A palletizing robot's upper arm rocks on top of this upright, which itself rocks on a sliding carriage. The foot pivot is the datum.

- Elbow pivot: 1,350 mm from the foot, parallel to it.
- Foot: stands between carriage faces 248 mm apart and turns on a 50 mm pin in two taper bearings, 80 mm outside and 20 wide, with 60 × 72 × 8 seals on their inner sides and 65 × 80 × 8 seals on their outer sides, in the bearings' own bores. A link with a hub 72 wide and 114 in diameter swings on the same pin, between the bearings.
- Elbow: straddles an arm hub 156 wide and 122 in diameter. Its pin is held by two caps with 65 mm spigots, each on six M6 screws on a 96 mm circle.
- Arm and link both swing from 36° to 137° from the upright's line.
- Load: 30 kN along it; 15 kN m of twist when slewing is stopped hard.
- Bearings can be greased in place. 300 a year.

Twist calls for a hollow section and both ends must be forks, so I cast it in ductile iron in a sand mould with a core. Its skin is 8 mm in the middle and thickens into the forks. The body narrows to 168 mm and flares at both ends.

The foot measures 242 mm over its bearing faces, 3 mm clear of the carriage each side. A gap of 162 mm inside takes the link. The elbow fork has the same gap, 3 mm clear of the arm hub on each side, and ears 36 mm thick. Both gaps are cut back at a slant for the swing. A post 80 mm thick, 248 mm below the elbow, ties the fork's cheeks together and feeds iron to the lower one during pouring.

Windows in the front and rear edges support the core and let it out; they weaken the tube locally. Hubs are faced and bored from one side, then from the other on plugs in those bores, which keeps the pivots in line. Two nipples feed the foot bearings.

The model, in build123d:

```python
"""Column."""

import functools
import math
from build123d import *

COLUMN = 1350
PITCH = {3: 0.5, 4: 0.7, 5: 0.8, 6: 1, 8: 1.25, 10: 1.5, 12: 1.75, 16: 2, 20: 2.5}
LEAD_IN = 0.8
TIGHT = 0.03
SEAT = 2
DRAFT, SKIN = 1.5, 8  # castings: draft in degrees, wall
WALL_Y = 229
BLOCK_HIGH = 70
RAIL_Y = WALL_Y + SEAT
CHEEK, BLOCK_SHIM = 36, 1  # each shim is picked at assembly, so that the carriage just fills the room between its rails
CHEEK_Y = RAIL_Y - BLOCK_HIGH - BLOCK_SHIM - CHEEK  # inner face of the carriages' cheeks
TAPER_OD = 80
TAPER_DEEP = 30
SEAL_WIDE = 8
CUP_SEAT = TAPER_OD - TIGHT
FOOT_SEAL_OD = 72
CAP_D = 116
CAP_R = 48
CAP_SCREWS = 6
SPIGOT_D = 65
EAR, EAR_GAP, BOSS_R, HUB_CORE, EAR_CORE = 36, 3, 61, 68, 55
ELBOW_HALF = 78
FOOT_HALF = CHEEK_Y - EAR_GAP
FORK = ELBOW_HALF + EAR_GAP
COLUMN_ROWS = [(0, -55, 55, 106), (150, -38, 126, 106), (330, -24, 179, 105), (550, -19, 187, 96), (780, -15, 182, 84), (960, -20, 180, 92), (1130, -30, 172, 108), (1240, -43, 151, 113), (1350, -55, 57, 113)]
COLUMN_CORE_ROWS = [(240, -28, 159, 98), (420, -22, 187, 103), (870, -17, 181, 86)]  # further sections, by which the core follows the skin
COLUMN_WINDOW, COLUMN_TIE, COLUMN_THROAT = (365, 200, 104), (1102, 45), ((1145, -120), (1145, 90), (1025, 185))
HIGH = (Align.CENTER, Align.CENTER, Align.MAX)
UP = (0, 0, 1)
FAR = (0, 1, 0)
BEHIND = (1, 0, 0)
FLIP = Rot(180, 0, 0)


def on(at, way, x=None):
    """A place with its z along way."""
    return Location(Plane(tuple(at), x_dir=x, z_dir=way))


def circle(radius, count, start=0, z=0):
    return [Rot(0, 0, start + k * 360 / count) * Pos(radius, 0, z) for k in range(count)]


def both(out):
    """The two faces of a hub or fork, each with its z outward."""
    return [Pos(0, 0, out), FLIP * Pos(0, 0, out)]


def radial(at, radius, angle, z=0):
    """A place on a hub's rim, looking outward."""
    return Pos(*at, z) * Rot(0, 0, angle) * on((radius, 0, 0), BEHIND, UP)


def outline(*corners):
    """A polygon; a corner's third number is its radius."""
    with BuildSketch() as sketch:
        Polygon(*[c[:2] for c in corners], align=None)
        for x, y, r in [c for c in corners if len(c) == 3]:
            fillet(sketch.vertices().sort_by_distance((x, y, 0))[0], r)
    face = sketch.face()
    return face if face.normal_at().Z > 0 else -face


def turned(*corners):
    """The half section (r, z) of a round piece, to be revolved about z."""
    return Plane.XZ * outline(*corners)


def drilled(d, deep):
    Cylinder(d / 2, deep, align=HIGH, mode=Mode.SUBTRACT)


def tapped(m, deep):
    """A blind thread, its tap drill three pitches deeper."""
    core, end = (m - PITCH[m]) / 2, deep + 3 * PITCH[m]
    add(Solid.revolve(turned((0, 0), (m / 2, 0), (m / 2, -deep), (core, -deep), (core, -end), (0, -end - 0.6 * core)), 360, Axis.Z), mode=Mode.SUBTRACT)


def grease_way(deep):
    """The thread of a grease nipple, its tap drill run on to the bearing."""
    drilled(6, 8)
    drilled(5, deep)


def seat(d, deep):
    """A bored seat with its lead-in."""
    drilled(d, deep)
    Cone(d / 2, d / 2 + LEAD_IN, LEAD_IN, align=HIGH, mode=Mode.SUBTRACT)


def cap_seat():
    """The bore and screw holes that take a pivot cap."""
    seat(SPIGOT_D, EAR + 1)
    add(cap_threads(), mode=Mode.SUBTRACT)


@functools.cache
def cap_threads():
    with BuildPart() as block:
        Cylinder(CAP_D, 30, align=HIGH)
        with Locations(*circle(CAP_R, CAP_SCREWS, 30)):
            tapped(6, 15)
    return Solid.make_cylinder(CAP_D, 30, Plane.XY.offset(-30)) - block.part


def boss(radius, half, stock=0):
    """A cast boss along z, drafted both ways from the parting."""
    top = radius - (half + stock) * math.tan(math.radians(DRAFT))
    add(Solid.revolve(turned((0, -half - stock), (top, -half - stock), (radius, 0), (top, half + stock), (0, half + stock)), 360, Axis.Z))


def flowing(rows, corner, wall=0):
    """A link's body, lofted along x through drafted sections with blended corners; with wall, the room inside it."""
    sections = []
    for x, y0, y1, half in rows:
        y0, y1, half = y0 + wall, y1 - wall, half - wall
        lean = half * math.tan(math.radians(DRAFT + 0.5))
        ring = [Vector(x, y, z) for y, z in ((y1, 0), (y1 - lean, half), (y0 + lean, half), (y0, 0), (y0 + lean, -half), (y1 - lean, -half))]
        blends = [[p + (ring[k - 1] - p).normalized() * corner, p, p + (ring[(k + 1) % 6] - p).normalized() * corner] if p.Z else [p] for k, p in enumerate(ring)]
        edges = []
        for blend, following in zip(blends, blends[1:] + blends[:1]):
            edges += [Edge.make_bezier(*blend)] if len(blend) > 1 else []
            edges.append(Edge.make_line(blend[-1], following[0]))
        sections.append(Wire(edges))
    return Solid.make_loft(sections)


def window(x, long, wide, y0, y1):
    """A core print through a link's edge, from y0 to y1."""
    with BuildSketch(Plane((x, y0, 0), x_dir=BEHIND, z_dir=FAR)) as sketch:
        SlotOverall(long, wide) if long > wide else Circle(wide / 2)
    extrude(sketch.sketch, amount=y1 - y0, dir=FAR)


COLUMN_NIPPLES = [(radial((0, 0), BOSS_R - 2.7, 115, z), 20) for z in (12 - FOOT_HALF, FOOT_HALF - 12)]


def grease_ways(nipples):
    for at, deep in nipples:
        with Locations(at):
            grease_way(deep)


def column_body(stock=0):
    with BuildPart() as body:
        add(flowing(COLUMN_ROWS, 18))
        boss(BOSS_R, FOOT_HALF, stock)
        with Locations((COLUMN, 0)):
            boss(BOSS_R + 2, FORK + EAR, stock)
    return body.part


def column_core():
    with BuildPart() as core:
        rows = [(*row[:3], row[3] if 300 < row[0] < 1000 else FORK + 3) for row in COLUMN_ROWS[1:-1]]  # the walls thicken into both forks
        add(flowing(sorted(rows + COLUMN_CORE_ROWS), 10, SKIN))
        with Locations(COLUMN_TIE):  # a post ties the fork's cheeks together and feeds the lower one
            Cylinder(40, 2 * FOOT_HALF, mode=Mode.SUBTRACT)
        foot = outline((-110, -110), (175, -110), (175, 40, 30), (60, 190), (-110, 190))
        throat = outline(COLUMN_THROAT[0], (COLUMN + 110, -120), (COLUMN + 110, 230), (COLUMN_THROAT[2][0], 230), COLUMN_THROAT[2], (*COLUMN_THROAT[1], 40))
        for gap in (foot, throat):
            extrude(gap, amount=FORK, both=True)
        window(*COLUMN_WINDOW, 120, 250)
        window(800, 130, 80, -60, 60)  # core window in the rear edge
        Cylinder(HUB_CORE / 2, 2 * FOOT_HALF + 80)
        with Locations((COLUMN, 0)):
            Cylinder(EAR_CORE / 2, 2 * (FORK + EAR) + 80)
    return core.part


with BuildPart() as column:
    add(column_body())
    add(column_core(), mode=Mode.SUBTRACT)
    with Locations(*both(FOOT_HALF)):
        seat(CUP_SEAT, TAPER_DEEP)
    with Locations(*both(FOOT_HALF - TAPER_DEEP)):
        seat(FOOT_SEAL_OD, SEAL_WIDE)
    with Locations(*[Pos(COLUMN, 0) * face for face in both(FORK + EAR)]):
        cap_seat()
    grease_ways(COLUMN_NIPPLES)

result = column.part
```
